Each of a disposal robot's four flippers swings about its wheel axle on a part that is both its bearing tube and its driven gear; 80 are needed a year. Measured outward from the side frame, a fixed 50 mm journal runs from 8 to 60. Two flanged polymer bushes, 50 x 55 x 10 with 63 x 2 flanges, run on it, with their flanges at the two ends. These flanges hold the part endways, between a fixed shoulder at 8 and the wheel's hub at 61.1. A 20-tooth pinion of module 2 meshes from 9 to 18.5, at 68 centres. The flipper's plate, with a 60 mm bore and six M4 holes on a 70 mm circle, seats at 23.5. Before it, the part leaves a greased case through an 81.5 mm opening and an 80 mm felt ring. Beyond 50 it turns inside a 66 mm bore. On some copies an encoder ring, 70 x 86 x 2.5, is glued to the side that faces the frame. One flipper may take 144 N m when the drive's clutch slips.

Centres of 68 with a 20-tooth pinion call for 48 teeth of module 2. At slip the tooth force is 144 N m / 48 mm = 3 kN, and on a 9.5 mm face that bends the teeth to about 390 MPa. Normalised C45 would yield below that, so the teeth are hardened after hobbing.

I turn the part from tube and bore the 55 mm seat for both bushes in one pass, which keeps them in line. A shallow recess, 86.1 wide and 1 deep, takes the first bush's flange and centres the encoder ring.

Outside the gear, an 80 mm neck runs in the felt and gives the flipper's plate its face, with six M4 threads 9 mm deep. The torque leaves through these screws, right beside the gear. The 59.9 mm tube beyond carries only side load, so a wall of about 2.5 mm will do. Twelve blind 10 mm holes in the gear save about 55 g.

The model, in CadQuery:

```python
"""Sleeve. Gear and bearing tube of a flipper

z runs outward from the gear's inner face, which lies 9 out from the side frame.
Constants that end in _X count from the robot's middle plane, 100 inside the frame's outer face.
"""

import math
import cadquery as cq


def polar(r, degrees, about=(0, 0)):
    return (about[0] + r * math.cos(math.radians(degrees)), about[1] + r * math.sin(math.radians(degrees)))


def ring_of(circle_d, count, start=0, about=(0, 0)):
    return [polar(circle_d / 2, start + 360 * k / count, about) for k in range(count)]


TRACK = 460
PITCH = {3: 0.5, 4: 0.7, 5: 0.8, 6: 1, 8: 1.25}
TAP_DRILL = {3: 2.5, 4: 3.3, 5: 4.2, 6: 5, 8: 6.8}
MEDIUM = 1.9
HUB_L = 33.5
HUB_X = TRACK / 2 - MEDIUM - 2 * HUB_L
BELT_X = 128
PLATE_T = 4
PLATE_GAP = 0.5
INNER_PLATE_X = BELT_X - PLATE_GAP - PLATE_T
SLEEVE_D, SLEEVE_NECK, BUSH_D, SLEEVE_SCREWS = 60, 80, 55, ring_of(70, 6, 30)
SLEEVE_HOLES = ring_of(72, 6, 11) + ring_of(72, 6, -11)  # they lighten the gear
GEAR_MODULE = 2
SLEEVE_TEETH = 48
GEAR_X = 109
GEAR_W = 9.5
FLIPPER_RING = (70, 86, 2.5)
BACKLASH = 0.1


def level(z):
    return cq.Workplane("XY", origin=(0, 0, z))


def gear(module, teeth, z=0):
    """Involute teeth of 20 degrees, the first on +x."""
    pitch = module * teeth / 2
    base, root, tip = pitch * math.cos(math.radians(20)), pitch - 1.25 * module, pitch + module
    involute = lambda r: math.tan(math.acos(base / r)) - math.acos(base / r)
    half = lambda r: math.degrees((math.pi * module / 2 - BACKLASH) / (2 * pitch) + involute(pitch) - involute(r))
    radii = (root, (root + tip) / 2, tip)  # the root lies outside the base circle
    profile = level(z)
    for k in range(teeth):
        middle = 360 * k / teeth
        rise = [polar(r, middle - half(r)) for r in radii]
        fall = [polar(r, middle + half(r)) for r in radii[::-1]]
        profile = profile.lineTo(*rise[0]) if k else profile.moveTo(*rise[0])
        profile = profile.threePointArc(rise[1], rise[2]).lineTo(*fall[0]).threePointArc(fall[1], fall[2])
    return profile.close()


neck, end = INNER_PLATE_X - GEAR_X, HUB_X - 2.3 - GEAR_X
screw, depth = 4, 9

result = (
    gear(GEAR_MODULE, SLEEVE_TEETH)
    .extrude(GEAR_W)
    .union(level(GEAR_W).circle(SLEEVE_NECK / 2).extrude(neck - GEAR_W))
    .union(level(neck).circle((SLEEVE_D - 0.1) / 2).extrude(end - neck))
    # bore, with a lead-in at the outer end
    .cut(level(0).circle(BUSH_D / 2).extrude(end))
    .faces(">Z")
    .edges()
    .chamfer(0.5)
    # seat of the flipper ring
    .cut(level(0).circle((FLIPPER_RING[1] + 0.1) / 2).extrude(1))
    # tapped holes
    .copyWorkplane(level(neck))
    .pushPoints(SLEEVE_SCREWS)
    .circle(TAP_DRILL[screw] / 2)
    .cutBlind(-(depth + 3 * PITCH[screw]))
    .copyWorkplane(level(neck))
    .pushPoints(SLEEVE_SCREWS)
    .circle(screw / 2)
    .cutBlind(-depth)
    # lightening holes
    .copyWorkplane(level(0))
    .pushPoints(SLEEVE_HOLES)
    .circle(10 / 2)
    .cutBlind(GEAR_W - 1)
)
```
